Second link of a robot that carries 445 kg. It rocks on the elbow: the wrist hangs at the front, and a rod pulls the tail.

Datum: elbow axis on the mid-plane; x forward, z up, in mm.
- Elbow: a stub shaft each side, 70 pilot and M36 × 2 thread, shoulders at y ±118. The fork round it is 250 wide inside.
- Wrist at x 1,350: two shafts of 50, pressed 48 deep, from faces at y ±72.
- Tail at x −500: rod eye 68 wide, on a pin with 72 seats from y ±42 to ±80 and 90 heads.
- Rod pull 82 kN in motion, on a lever of 171 at the worst angle.
- On top: a valve plate sloping 12° down forward, two M8 screws 400 apart, the rear one near x 720.
- A 22 cable bundle enters from below at the elbow and leaves on top near the valves.
- Wash-down; 300 a year.

At the worst angle the rod bends the arm with 82 kN × 0.171 m = 14 kN·m at the elbow, and the moment fades towards the wrist. So the arm is a hollow box that tapers: 280 mm deep and 200 mm wide just ahead of the elbow, about 160 by 150 at the nose. Walls are 14 mm, but only about 8 mm in a shallow panel on each side towards the nose. It is cast in ductile iron, since tail fork, hub and nose then come in one piece with the box.

Two long slots go through both sides. They lie near mid-depth, where bending stress is lowest, and the core rests in them in the mould.

A wider saddle, 226 mm across, ties the box to the elbow hub below it and to the tail. It leaves 12 mm each side in the fork.

The hub's bores have a pilot for position and a thread behind it, so each shaft is drawn tight from outside. The tail's outer faces are sunk in 100 mm recesses for the pins' heads.

The cable mouth opens in the belly at the elbow. A 14 mm web inside carries the clip, and a window under the valve plate lets the lines out.

Two 10 mm holes through the underside, on the mid-plane, drain the nose. Wash water that enters by the slots and the window runs into it, and without a drain would stand up to 110 mm deep when the arm hangs straight down. More would stay behind a step, 18 mm high, where the box's floor meets the nose's hollow at x 1,203, while the arm is level or slopes down. So one hole is at x 1,300, into the nose's hollow, and one at x 1,195, just behind the step. From level to straight down, at most 5 mm of water then stays in the nose. Leaned back past the vertical, the arm holds more until it comes up again.

The model, in CadQuery:

```python
"""Upper arm."""

import math
import cadquery as cq

UPPER_ARM = 1350
CRANK = 500
DRAFT, STOCK, LEAD_IN = 1.5, 3, 0.8
WEB_T = 14  # the webs that carry the cable clips
UPPER_ROWS = [(-400, 40, 122, 88, 26), (-300, 44, 212, 95, 30), (-190, 48, 304, 99, 34), (-70, 54, 340, 100, 34),
              (90, 60, 340, 100, 34), (310, 64, 310, 97, 34), (620, 36, 251, 89, 32), (920, -2, 185, 82, 30), (1225, -46, 116, 76, 28)]
UPPER_WALL, SADDLE_HALF, HUB_HALF, NOSE_HALF, NOSE_R, TAIL_R = 14, 113, 118, 72, 56, 66
UPPER_SLOTS = [(90, 215, 255, 72, -5), (525, 153, 240, 62, -9)]  # x, z, length, width, slope
UPPER_PANEL = [(778, 66), (1096, 8), (1112, 94), (790, 166)]
UPPER_HOLES = [(-120, 114), (350, 190), (344, 146), (510, 232), (698, 144), (688, 86), (1194, 52), (1182, -8)]
UPPER_CLIP = (170, 215)
NOSE_DRAINS = (1195, 1300)  # x: behind the step in the floor, and near the end of the nose's hollow
VALVE_AT, VALVE_SLOPE = (690, 246), 12
FORK_IN = 42
FORK_OUT = 80
FORK_BORE = 72
PIN_D = 50
PIN_SEAT = 48
ELBOW_BEARING = (70, 110, 25)


def up(z, x=0, y=0):
    return cq.Plane((x, y, z), (1, 0, 0), (0, 0, 1))


def down(z, x=0, y=0):
    return cq.Plane((x, y, z), (1, 0, 0), (0, 0, -1))


def left(y, x=0, z=0):
    return cq.Plane((x, y, z), (1, 0, 0), (0, 1, 0))


def right(y, x=0, z=0):
    return cq.Plane((x, y, z), (1, 0, 0), (0, -1, 0))


def sides(y, x=0, z=0):
    return [left(y, x, z), right(-y, x, z)]


def polar(r, angle):
    return r * math.cos(math.radians(angle)), r * math.sin(math.radians(angle))


def on(plane, points, lift=0):
    """A plane at each of the points of a face."""
    return [cq.Plane(plane.toWorldCoords((x, y, lift)), plane.xDir, plane.zDir) for x, y in points]


VALVE_FACE = cq.Plane(
    (VALVE_AT[0], 0, VALVE_AT[1]),
    (math.cos(math.radians(VALVE_SLOPE)), 0, -math.sin(math.radians(VALVE_SLOPE))),
    (math.sin(math.radians(VALVE_SLOPE)), 0, math.cos(math.radians(VALVE_SLOPE))),
)


def joined(arcs):
    """The wire of arcs (start, middle or None, end) that straight lines join."""
    edges = []
    for (a, middle, b), (c, _, _) in zip(arcs, arcs[1:] + arcs[:1]):
        if middle is not None:
            edges.append(cq.Edge.makeThreePointArc(a, middle, b))
        if (c - b).Length > 1e-6:
            edges.append(cq.Edge.makeLine(b, c))
    return cq.Wire.assembleEdges(edges)


def outline(*corners, r=0):
    """A flat outline through corners (x, y) or (x, y, radius)."""
    points, arcs = [cq.Vector(c[0], c[1], 0) for c in corners], []
    for k, p in enumerate(points):
        radius = corners[k][2] if len(corners[k]) > 2 else r
        if not radius:
            arcs.append((p, None, p))
            continue
        a, b = (points[k - 1] - p).normalized(), (points[(k + 1) % len(points)] - p).normalized()
        half = math.acos(a.dot(b)) / 2
        leg, rise = radius / math.tan(half), radius / math.sin(half) - radius
        arcs.append((p + a * leg, p + (a + b).normalized() * rise, p + b * leg))
    return joined(arcs)


def oblong(x0, x1, y0, y1, r=0):
    return outline((x0, y0), (x1, y0), (x1, y1), (x0, y1), r=r)


def belt(*circles):
    """The outline drawn anticlockwise round circles (x, y, radius); a negative radius is a hollow."""
    leave = [math.degrees(math.atan2(b[1] - a[1], b[0] - a[0]) - math.acos((a[2] - b[2]) / math.dist(a[:2], b[:2])))
             for a, b in zip(circles, circles[1:] + circles[:1])]
    arcs = []
    for k, (x, y, r) in enumerate(circles):
        sweep = (leave[k] - leave[k - 1]) % 360 - 360 * (r < 0)
        arcs.append(tuple(cq.Vector(x, y, 0) + cq.Vector(*polar(r, leave[k - 1] + sweep * f), 0) for f in (0, 0.5, 1)))
    return joined(arcs)


def boss(plane, shape, height, edge=0, draft=DRAFT):
    """A drafted extrusion of an outline, with a rounded top edge."""
    part = cq.Workplane("XY").add(shape).toPending().extrude(height, taper=draft)
    if edge:
        part = part.faces(">Z").edges().fillet(edge)
    return cq.Workplane(obj=part.val().moved(cq.Location(plane)))


def twin(shape, half, edge=0):
    """A side view drawn out both ways from the parting."""
    side = boss(right(0), shape, half, edge)
    return side.union(side.mirror("XZ"))


def box_section(low, high, half, r, wall=0):
    """A rounded box section, crowned toward the parting at y = 0."""
    low, high, half, r = low + wall, high - wall, half - wall, max(r - wall, 8)
    lean = half * math.tan(math.radians(DRAFT + 0.5))
    return outline((low, 0), (low + lean, -half, r), (high - lean, -half, r), (high, 0), (high - lean, half, r), (low + lean, half, r))


def evenly(rows, count):
    """Rows at even steps of their first number, on curves through the given ones that never overshoot them."""
    rates = [[(v - u) / (b[0] - a[0]) for u, v in zip(a, b)] for a, b in zip(rows, rows[1:])]
    slopes = [rates[0], *([2 * p * q / (p + q) if p * q > 0 else 0 for p, q in zip(a, b)] for a, b in zip(rates, rates[1:])), rates[-1]]
    out = []
    for s in (rows[0][0] + (rows[-1][0] - rows[0][0]) * i / (count - 1) for i in range(count)):
        k = max(n for n in range(len(rows) - 1) if rows[n][0] <= s)
        h = rows[k + 1][0] - rows[k][0]
        t = (s - rows[k][0]) / h
        out.append([(1 - t) ** 2 * ((1 + 2 * t) * a + t * h * p) + t * t * ((3 - 2 * t) * b + (t - 1) * h * q)
                    for a, b, p, q in zip(rows[k], rows[k + 1], slopes[k], slopes[k + 1])])
    return out


def rooted(part, shape, r):
    """Adds a shape to the casting that is being built, with a fillet where the two meet."""
    old = cq.Compound.makeCompound(part.edges().vals() + shape.edges().vals())

    def is_new(edge):
        return old.distance(cq.Vertex.makeVertex(*edge.positionAt(0.5).toTuple())) > 1e-3

    return part.union(shape).edges().filter(is_new).fillet(r)


def machine(part, planes, *points):
    """Takes a solid of revolution through (radius, height) corners out of the part at each plane."""
    cutter = cq.Workplane("XZ").polyline(points).close().revolve(360, (0, 0), (0, 1)).val()
    return part.cut(cq.Workplane(obj=cq.Compound.makeCompound([cutter.moved(cq.Location(p)) for p in planes])))


def drilled(part, planes, d, depth):
    """Through holes that enter at each plane."""
    return machine(part, planes, (0, 0), (d / 2, 0), (d / 2, -depth - 1), (0, -depth - 1))


def faced(part, planes, d, top=STOCK + 0.5):
    """Round faces milled at each plane."""
    return machine(part, planes, (0, 0), (d / 2, 0), (d / 2, top), (0, top))


def bored(part, planes, d, depth):
    """Fitted bores with a lead-in."""
    r = d / 2
    return machine(part, planes, (0, -depth), (r, -depth), (r, -LEAD_IN), (r + LEAD_IN, 0), (0, 0))


SHAFT_PILOT, SHAFT_THREAD, HUB_IN = 26, 36, 50
VALVE_FEET, CABLE_WINDOW = [(30, 0), (430, 0)], (-110, 128, 26, 58)


def upper_loft(wall=0):
    sections = []
    for x, low, high, half, r in evenly(UPPER_ROWS, 16):
        plane = cq.Plane((x, 0, 0), (0, 0, 1), (-1, 0, 0))
        section = box_section(low, high - wall * 0.3 * (x < -100), half, r, wall)
        sections.append(section.moved(cq.Location(plane)))
    return cq.Workplane(obj=cq.Solid.makeLoft(sections))


def upper_arm_body():
    end = UPPER_ROWS[-1][0]
    saddle = belt((-CRANK, 0, TAIL_R), (-340, -105, -120), (-165, -100, -115), (0, 0, 72), (182, -62, -115), (262, 92, 28), (-335, 140, 30))
    part = rooted(upper_loft(), twin(saddle, SADDLE_HALF, 9), 12)
    part = part.union(twin(belt((UPPER_ARM, 0, NOSE_R), (end - 30, 78, 26), (end - 30, -12, 26)), NOSE_HALF - 4, 8))
    for planes, r in ((sides(HUB_HALF - 10), 56), (sides(NOSE_HALF - 10, UPPER_ARM), 43)):
        for plane in planes:
            part = part.union(cq.Workplane(plane).circle(r).extrude(10 + STOCK, taper=DRAFT))
    for plane in on(VALVE_FACE, VALVE_FEET, -20):
        part = part.union(cq.Workplane(plane).circle(22).extrude(20, taper=DRAFT))
    (x0, _, _, half0, _), (x1, _, _, half1, _) = UPPER_ROWS[-3], UPPER_ROWS[-1]
    panel = boss(right(half0 + 1), outline(*UPPER_PANEL, r=14), 7, draft=20).rotate(
        (x0, half0, 0), (x0, half0, 1), math.degrees(math.atan2(half1 - half0, x1 - x0)))
    return part.cut(panel).cut(panel.mirror("XZ"))


def upper_arm_rooms():
    end = UPPER_ROWS[-1][0]
    room = upper_loft(UPPER_WALL).cut(cq.Workplane("XY").box(40, 200, 300, centered=False).translate((end - 22, -100, -100)))
    room = room.union(twin(belt((UPPER_ARM - 66, 14, 26), (end - 60, 35, 45)), NOSE_HALF - 24, 8))
    fork = [(-600, -100), (-365, -100), (-365, 40), (-385, 85), (-600, 110)]
    room = room.union(cq.Workplane(right(FORK_IN)).polyline(fork).close().extrude(2 * FORK_IN))  # the tail's fork
    room = room.union(boss(up(-110), oblong(-170, 270, -HUB_IN, HUB_IN, 30), 205, draft=0))  # cable mouth
    room = room.union(boss(on(VALVE_FACE, [(0, 0)], -45)[0], oblong(*CABLE_WINDOW, 15), 60, draft=0))
    for x, z, length, width, slope in UPPER_SLOTS:
        room = room.union(cq.Workplane(right(140, x, z)).slot2D(length, width, slope).extrude(280))
    for x, r in ((-CRANK, 32), (0, 13), (UPPER_ARM, 21)):
        room = room.union(cq.Workplane(right(140, x)).circle(r).extrude(280))
    return room.cut(twin(belt((*UPPER_CLIP, 18), (UPPER_CLIP[0], 340, 45)), WEB_T / 2))


part = upper_arm_body().cut(upper_arm_rooms())

# accessory holes
part = drilled(part, [p for at in UPPER_HOLES + [(-330, 110)] for p in sides(SADDLE_HALF, *at)], 9, 70)

# hub faces and shaft pilots
part = faced(part, sides(HUB_HALF), 118)
part = bored(part, sides(HUB_HALF), ELBOW_BEARING[0], SHAFT_PILOT + 2)

# tail recesses and bores
part = faced(part, sides(FORK_OUT, -CRANK), 100, SADDLE_HALF - FORK_OUT + 1)
part = bored(part, sides(FORK_OUT, -CRANK), FORK_BORE, FORK_OUT - FORK_IN + 1)

# nose faces and wrist shaft bores
part = faced(part, sides(NOSE_HALF, UPPER_ARM), 92)
part = bored(part, sides(NOSE_HALF, UPPER_ARM), PIN_D, PIN_SEAT + 8)

# elbow shaft threads
part = drilled(part, sides(HUB_HALF - SHAFT_PILOT - 2), SHAFT_THREAD, HUB_HALF - SHAFT_PILOT - 2 - HUB_IN)

# valve plate screws: M8, 14 deep, in a 6.8 drilling
part = machine(part, on(VALVE_FACE, VALVE_FEET),
               (0, 0), (4, 0), (4, -14), (3.4, -14), (3.4, -17.75), (0, -17.75 - 3.4 / math.tan(math.radians(59))))

# clip screw
part = drilled(part, [left(WEB_T / 2, *UPPER_CLIP)], 8, WEB_T)

# drain holes
part = drilled(part, [down(-NOSE_R, x) for x in NOSE_DRAINS], 10, 60)

result = part
```
